A handwheel and screw push a heavy pin along inside a tube. The tube's free end must be closed by something that carries the wheel's hub and takes the screw's thrust.

- The tube is 180 mm outside and 150 inside. Its end has four M8 threads on a circle of 165, at 45° to the vertical.
- The hub's neck, 35.9 in diameter, turns in the closure. There is 16.4 mm of length, end play included, between the hub's shoulder and a thrust washer, 50 in diameter, on the inside.
- Thrust acts both ways, up to 7 kN when someone heaves on the wheel at the end of travel.
- It is turned by hand a few times a year, greased.
- It must come off, so that the screw can be serviced.
- 25 a year.

The closure is a bearing and a lid in one, so it is turned from a slice of S355 bar, with bore and spigot cut on the same axis. The spigot is 149.5 in diameter and 4 long, and centres the cap in the tube's 150 bore. The flange is 12 thick and 180 across, level with the tube.

Flange and spigot together give the neck 16 mm of bearing, which leaves 0.4 of end play. The bore is 36, 0.1 mm over the neck. Steel on greased steel is enough for a few slow turns a year.

Outward thrust pulls on the four M8 screws: 7,000 / 4 = 1,750 N each, or 48 MPa. Inward thrust goes straight into the tube's end. The 9 mm screw holes are drilled afterwards.

The model, in CadQuery:

```python
"""Tube cap."""

import cadquery as cq

TUBE_D = 180
TUBE_WALL = 15
CAP_T, CAP_SPIGOT_L, CAP_FIT, CAP_BORE, CAP_PCD = 12, 4, 0.5, 36, TUBE_D - TUBE_WALL
CLEAR = {4: 4.5, 5: 5.5, 6: 6.6, 8: 9, 10: 11, 12: 13.5, 16: 17.5, 20: 22}


def turned(*profile):
    """Half the section of a round piece, as (radius, z)."""
    return cq.Workplane("XZ").polyline(profile).close()


r, spigot, bore = TUBE_D / 2, (TUBE_D - CAP_FIT) / 2 - TUBE_WALL, CAP_BORE / 2
cap = turned(
    (bore, 0),
    (r - 1, 0),
    (r, 1),
    (r, CAP_T),
    (spigot, CAP_T),
    (spigot, CAP_T + CAP_SPIGOT_L - 1),
    (spigot - 1, CAP_T + CAP_SPIGOT_L),
    (bore, CAP_T + CAP_SPIGOT_L),
).revolve(360, (0, 0, 0), (0, 1, 0))
cap = (
    cap.faces("<Z")
    .workplane(origin=(0, 0, 0))
    .polarArray(CAP_PCD / 2, 45, 360, 4)
    .hole(CLEAR[8])
)

result = cap
```
